Needed: the hidden core of a toy dog's wagging tail, 200,000 a year. The soft TPE tail is moulded over it.

Datum: the middle of the wag axis. The tail rises rearward at 45°, and the axis is square to it in the dog's middle plane.

- Two split saddles in the ABS body, each 1.8 mm wide and centred 3.4 mm from the datum along the axis, have 3.2 mm bores.
- A fork with a slot 4.2 mm wide drives the wag. It works 9 mm ahead of the datum and 4.8 mm below it, and moves about 2.6 mm each way.
- The soft tail starts 4.6 mm from the datum and is about 8 mm thick at its root. It must cover the core from there on.

The tail wags about 15° each way. A child may pull it along its length with 67 N, and it must not come off.

TPE does not bond reliably to acetal, yet acetal is what should run in the saddles and fork. So the tail is locked on by shape. A blade 3 mm thick runs into it, with three 2.5 mm eyes that the melt fills. The three plugs are each sheared on two faces, 3 × 2 × 4.9 = 29 mm², so 67 N gives 2.3 MPa. Beside an eye the blade keeps 2.7 × 3 mm, at about 8 MPa.

Two 3 mm stubs carry the pull into the saddles. Each takes 33.5 N about 1 mm from its shoulder, which is 13 MPa in bending. The shoulders, 4.4 mm across, stand between the saddles and keep the rocker centred.

A tapered arm ends in a 4 mm ball, 10.2 mm from the datum. A ball keeps its fit in the fork while arm and fork swing about different axes. The piece is injection moulded, parted through the stubs. The tail's mould then holds it by those stubs.

The part in build123d (millimetres):

```python
"""Tail rocker. Stubs, knob, and the blade that the tail is moulded over."""

import math
from build123d import *

KNOB_D = 4
TAIL_RISE = 45
TAIL_ARM, TAIL_ARM_DIP, STUB_D, STUB_AT, STUB_SADDLE = 10.2, 28, 3, 3.4, 1.8
BLADE, BLADE_EYES, BLADE_EYE = (4.6, 3), (9, 13, 17), (5.2, 2.5)  # the eyes' places along the tail; the width round them and their diameter


def toward(angle, length=1.0):
    return Vector(length * math.cos(math.radians(angle)), length * math.sin(math.radians(angle)))


TAIL_KNOB = toward(180 + TAIL_ARM_DIP, TAIL_ARM)


def rod(start, end, d, end_d=None):
    plane, length = Plane(start, z_dir=Vector(end) - Vector(start)), (Vector(end) - Vector(start)).length
    return Solid.make_cone(d / 2, end_d / 2, length, plane) if end_d else Solid.make_cylinder(d / 2, length, plane)


stub, along = toward(TAIL_RISE + 90), toward(TAIL_RISE)
shoulder, end = STUB_AT - STUB_SADDLE / 2 - 0.15, STUB_AT + STUB_SADDLE / 2 + 0.1
with BuildPart() as rocker:
    add([rod(stub * -end, stub * end, STUB_D), rod(stub * -shoulder, stub * shoulder, STUB_D + 1.4), rod((0, 0, 0), TAIL_KNOB, 3.2, 2)])
    with BuildSketch():
        Rectangle(BLADE_EYES[0], BLADE[0], TAIL_RISE, align=(Align.MIN, Align.CENTER))
        SlotCenterPoint(along * BLADE_EYES[1], along * BLADE_EYES[2], BLADE_EYE[0])
        with Locations([along * at for at in BLADE_EYES]):
            Circle(BLADE_EYE[1] / 2, mode=Mode.SUBTRACT)
    extrude(amount=BLADE[1] / 2, both=True)
    with Locations(TAIL_KNOB):
        Sphere(KNOB_D / 2, rotation=(0, 90, 0))

result = rocker.part
```
